- Task: pass a gearmotor's torque to the gear that rolls a robot's claw.
- Datum: the motor's mounting face, measured along its shaft.
- Motor shaft: 6 mm hexagon, ending at 17 mm. The motor's own bearing must not carry the tooth load alone.
- Mating gear: module 1, 38 teeth, 20°, steel, from 9.7 to 17.7 mm; centre distance 33 mm.
- Support available: a 12 × 21 × 5 mm ball bearing in the housing, from 19 to 24 mm.
- Room: a bore of 32 mm from 9 to 19 mm, then 17 mm for 1 mm past the bearing.
- Torque at the claw: 10 N m, 15 at peak, both ways, at 15 rpm.
- Sealed housing with grease, 60 a year.

A centre distance of 33 mm at module 1 means 66 teeth in all, so this gear has 28. It is 30 mm over the tips and turns in the 32 mm bore.

At peak it carries 15 × 28 / 38 = 11 N m, which is 790 N at the teeth. Over the mating gear's 8 mm that makes about 280 MPa in the roots, so the steel is 42CrMo4, hardened after hobbing. The teeth are 8.7 mm wide and overlap the mating gear at both ends.

With the separating force, 840 N would hang on the motor's bearing almost 14 mm out. A ground journal of 12.01 mm beyond the teeth runs in the housing's bearing and shares that load. A 14 mm shoulder sets the bearing 1 mm clear of the teeth.

A 6 mm hexagon is broached right through, so the tool has a free exit. It leaves 2.5 mm of wall in the journal and slides onto the motor's shaft without a key.

The model, in build123d:

```python
"""Roll pinion. Its teeth start at z = 0, 9.3 mm from the motor's mounting face, and z runs away from the motor."""

import math
from dataclasses import dataclass
from build123d import *

PX = (1, 0, 0)
NY = (0, -1, 0)
NZ = (0, 0, -1)
HERE = Location()
CUT = Mode.SUBTRACT
LEAD_IN = 0.5
BEARING_FIT = 0.01
PITCH = {2.5: 0.45, 3: 0.5, 4: 0.7, 5: 0.8, 6: 1, 8: 1.25, 12: 1.75}  # ISO 261 coarse
CLEARANCE = {2.5: 2.9, 3: 3.4, 4: 4.5, 5: 5.5, 6: 6.6, 8: 9, 12: 13}  # ISO 273
CAP_HEAD = {2.5: 4.5, 3: 5.5, 4: 7, 5: 8.5, 6: 10, 8: 13}  # ISO 4762


@dataclass
class Screws:
    """Screws of one size. Their heads lie toward `way`, `sink` below the points."""
    size: str
    way: tuple
    points: list
    sink: float = 0

    def __post_init__(self):
        self.kind, thread = self.size.split(" M")
        self.d, self.length = map(float, thread.split("x"))
        self.seats = [Vector(p) - Vector(self.way) * self.sink for p in self.points]

    def clear(self):
        """Clearance holes, with their counterbores or countersinks."""
        drill(CLEARANCE[self.d], self.length, self.way, *self.seats)
        if self.sink:
            drill(CAP_HEAD[self.d] + 1, self.sink, self.way, *self.points)
        if self.kind == "ISO10642":
            with Locations(*[facing(p, -Vector(self.way)) for p in self.seats]):
                Cone(1.12 * self.d + 0.02, 0.5 * self.d, 0.62 * self.d + 0.02, align=ON_BASE, mode=CUT)

    def tap(self):
        """Tapped holes, four pitches deeper than the screws reach."""
        drill(self.d, self.length + 4 * PITCH[self.d], self.way, *self.seats)


ON_BASE = (Align.CENTER, Align.CENTER, Align.MIN)


def facing(point, way, x=None):
    """The place at a point whose z axis runs along `way`."""
    return Plane(origin=point, x_dir=x, z_dir=way).location


def polar(r, angle, centre=(0, 0)):
    return centre[0] + r * math.cos(math.radians(angle)), centre[1] + r * math.sin(math.radians(angle))


def circle_of(count, d, start=0, centre=(0, 0)):
    return [polar(d / 2, start + 360 * k / count, centre) for k in range(count)]


B6903 = (17, 30, 7)
B6801 = (12, 21, 5)


@dataclass
class WormSet:
    """A worm stage about its wheel's centre: the worm lies at +y, the motor at +x"""
    module: float
    worm_d: float
    face: float  # of the wheel
    bore: float
    key: tuple  # DIN 6885: width, height, depth in the shaft
    journal: float
    thrust: tuple  # balls, outside diameter
    needle: tuple  # bearing number, outside diameter, length
    shoulder: float  # from the worm's middle
    block: tuple  # half height, half width, half width of the neck
    motor: tuple  # diameter, length, pilot, hexagon shaft, screw circle
    screw: tuple  # size, depth of the counterbore
    bearing: tuple  # of the joint
    bearing_z: float
    ring: tuple  # the encoder's: inside and outside diameter
    teeth: int = 34

    def __post_init__(self):
        self.helix = math.degrees(math.asin(self.module / self.worm_d))
        self.lead = math.pi * self.module / math.cos(math.radians(self.helix))
        self.pitch_r = self.lead * self.teeth / (2 * math.pi)
        self.centre = self.pitch_r + self.worm_d / 2
        self.rim_r, self.throat_r, self.hob_r = round(self.pitch_r + 1.33 * self.module, 1), self.worm_d / 2 - self.module, self.worm_d / 2 + self.module / 4
        self.throat_half, self.room_r, self.boss_r = 2.8 * self.module, self.rim_r + 0.7, self.bearing[1] / 2 + 3
        self.block_start, self.needle_start = self.shoulder + THRUST_W - 2, self.shoulder + THRUST_W
        self.block_end = self.needle_start + self.needle[2]
        self.motor_face = self.block_end + 8
        self.axis = facing((0, self.centre, 0), PX, NY)  # the worm's own frame
        self.reader = (0, 6 - self.room_r, self.face / 2 + 1)
        self.screws = Screws(self.screw[0], NZ, [(*p, self.block_start) for p in circle_of(4, self.motor[4], 45)], self.screw[1])

    def shift(self, z):
        """The profile shift in mm that the hob leaves, so far from the wheel's middle plane. Beyond the throat, the teeth run straight out and let grease in."""
        return self.hob_r - math.sqrt(self.hob_r ** 2 - min(abs(z), self.throat_half) ** 2)


THRUST_W = 9
BACKLASH = 0.2
SMALL = WormSet(1.5, 18, 12, 20, (6, 6, 3.5), 10, (10, 24), ("HK1010", 14, 10), 16, (13.5, 16, 12.5), (32, 105, 18, 6, 26), ("ISO4762 M3x20", 5.2), B6903, 10, (38, 47))
NOSE_X = 140
PINION_TEETH = 28
GEAR_W = 8
PINION_X, PINION_W, PINION_BEARING_X = NOSE_X + 0.3, GEAR_W + 0.7, NOSE_X + GEAR_W + 2


def rod(d, length, way, *points, mode=Mode.ADD):
    with Locations(*[facing(p, way) for p in points]):
        Cylinder(d / 2, length, align=ON_BASE, mode=mode)


def drill(d, depth, way, *points):
    """Holes into a face that looks along `way`."""
    rod(d, depth, -Vector(way), *points, mode=CUT)


def hexagon(flats, zs, at=HERE, mode=Mode.ADD):
    with BuildSketch(Plane(at * Pos(0, 0, zs[0]))) as section:
        RegularPolygon(flats / 2, 6, major_radius=False)
    extrude(section.sketch, zs[1] - zs[0], mode=mode)


def turned(*steps, at=HERE, mode=Mode.ADD):
    """A solid of revolution through (diameter, z) corners."""
    with BuildSketch(Plane(at * Plane.XZ.location)) as section:
        with BuildLine():
            Polyline(*[(d / 2, z) for d, z in steps], close=True)
        make_face()
    revolve(section.sketch, Axis(at), mode=mode)


def gear_face(module, teeth, backlash, helix=0):
    """Section of a 20 degree involute gear with a tooth on +x."""
    stretch = 1 / math.cos(math.radians(helix))
    pitch_r, pressure = module * stretch * teeth / 2, math.atan(math.tan(math.radians(20)) * stretch)
    base, root, tip = pitch_r * math.cos(pressure), pitch_r - 1.25 * module, pitch_r + module

    def flank(r, middle, side):
        roll = math.acos(min(base / r, 1))
        half = math.pi / 2 / teeth - backlash / 2 / pitch_r + math.tan(pressure) - pressure - math.tan(roll) + roll
        return Vector(polar(r, middle + side * math.degrees(half)))

    edges, step = [], 360 / teeth
    for middle in (k * step for k in range(teeth)):
        edges += [Edge.make_line(flank(root, middle, -1), flank(base, middle, -1)),
                  Edge.make_three_point_arc(*[flank(r, middle, -1) for r in (base, pitch_r, tip)]),
                  Edge.make_line(flank(tip, middle, -1), flank(tip, middle, 1)),
                  Edge.make_three_point_arc(*[flank(r, middle, 1) for r in (tip, pitch_r, base)]),
                  Edge.make_line(flank(base, middle, 1), flank(root, middle, 1)),
                  Edge.make_line(flank(root, middle, 1), flank(root, middle + step, -1))]
    return Face(Wire(edges))


def pinion_journal():
    d, shoulder = B6801[0] + BEARING_FIT, PINION_BEARING_X - PINION_X
    turned((0, 0), (14, 0), (14, shoulder), (d, shoulder), (d, shoulder + B6801[2] - LEAD_IN), (d - 1, shoulder + B6801[2]), (0, shoulder + B6801[2]))


def thread(d, start, end, male=False, pitch=None):
    return {"male": male, "d": d, "pitch": pitch or PITCH[d], "from": list(start), "to": list(end)}


with BuildPart() as pinion:  # its far end runs in the housing's bearing
    extrude(gear_face(1, PINION_TEETH, BACKLASH / 2), PINION_W)
    pinion_journal()
    hexagon(SMALL.motor[3], (0, 2 * GEAR_W), mode=CUT)

result = pinion.part
```
